A drill rig's boom is a welded box between two pivots. This is its side wall, two per boom, 40 a year. Datum: the foot pivot; y along the boom, z up from it, in mm.

- Bosses of 160 diameter pass through at y 0 and y 2450.
- Flat plates, 12 thick, close the box at z ±150 from y 200 to 2250. The walls stand 230 apart.
- A cylinder's foot, 228 wide, sits between the walls on a 70 mm pin at y 400, z 310. It pushes with up to 710 kN.
- That pin's keeper has two M12 bolts, 64 apart, 47 below the pin's centre.
- Stays of a hose duct stand on the walls at z 400, y 40 and 380.
- A hose bundle, 88 across, enters the box near y 1080.
- The box bends with up to 190 kNm near y 1360.

Two walls of 20 × 320 and the two closing plates have a section modulus of 1.4 million mm³. At 190 kNm that gives 136 MPa, well inside S355.

The wall runs 10 past the closing plates, which leaves a ledge for the weld. Toward the foot it rises to z 400. That one hump carries the cylinder's pin above the box and gives the duct stays their seat, so no separate lugs are needed. Each wall takes half of 710 kN on 70 × 20 mm: 254 MPa, the highest pressure in the part and still below yield.

Both ends are rounded at 130 about the bosses, in holes of 160.3 for play before welding. A 120 hole on the middle line, where bending is least, lets the hoses in. The plate is cut flat; the pin hole is bored through both walls after welding.

The part in build123d (millimetres):

```python
"""Boom side, drawn flat from the foot pivot: x runs along the boom (the brief's y), y runs up (the brief's z), and z through the plate."""

from math import acos, degrees
from build123d import *

WELD_PLAY = 0.3
TILT_PIN = 70
KEEPER_HOLES = 64
KEEPER_OFFSET = 12
BOSS_D = 160
BOOM_L = 2450
BOOM_T = 20
BOOM_DEPTH = 300
WEB_Y = (200, 2250)
TILT_FOOT = (400, 310)
RIDGE_Z = 400
SIDES = (-1, 1)


def contour(*discs):
    """The face whose edge runs anticlockwise round discs (x, y, r); without r a corner, with r < 0 a hollow."""
    discs = [(Vector(d[0], d[1]), d[2] if len(d) > 2 else 0) for d in discs]
    ahead, spans, edges = discs[1:] + discs[:1], [], []
    for (a, ra), (b, rb) in zip(discs, ahead):
        out = (b - a).normalized().rotate(Axis.Z, -degrees(acos((ra - rb) / (b - a).length)))
        spans.append((a + out * ra, b + out * rb))
    for (start, end), (after, _), (_, r) in zip(spans, spans[1:] + spans[:1], ahead):
        edges.append(Edge.make_line(start, end))
        if r:
            edges.append(Edge.make_tangent_arc(end, end - start, after))
    return Face(Wire(edges))


def moved(points, place):
    return [tuple((place * Pos(*p)).position)[:2] for p in points]


def keeper_holes(at, pin, turn=0):
    return moved([(s * KEEPER_HOLES / 2, -pin / 2 - KEEPER_OFFSET) for s in SIDES], Pos(*at) * Rot(0, 0, turn))


def pad(faces, t, z=0, mode=Mode.ADD, on=Plane.XY):
    """Extrudes a sketch, or several, from z to z + t above a plane."""
    faces = faces if isinstance(faces, list) else [faces]
    extrude([on.offset(z).location * f for f in faces], t, dir=on.z_dir, mode=mode)


def holes(points, d, depth=None, on=Plane.XY):
    with Locations(*[on.location * Pos(*p) for p in points]):
        Hole(d / 2, depth)


def pin_seat(at, pin, turned_by=0):
    holes([at], pin)
    holes(keeper_holes(at, pin, turned_by), 12)


edge = BOOM_DEPTH / 2 + 10
with BuildPart() as side:
    pad(contour((0, 0, 130), (WEB_Y[0] - 20, -edge), (WEB_Y[1] + 20, -edge), (BOOM_L, 0, 130), (WEB_Y[1] + 20, edge), (900, edge), (540, TILT_FOOT[1], RIDGE_Z - TILT_FOOT[1]),
                (0, RIDGE_Z)), BOOM_T)
    holes([(0, 0), (BOOM_L, 0)], BOSS_D + WELD_PLAY)
    holes([(1080, 0)], 120)  # hoses into the boom
    pin_seat(TILT_FOOT, TILT_PIN)

result = side.part
```
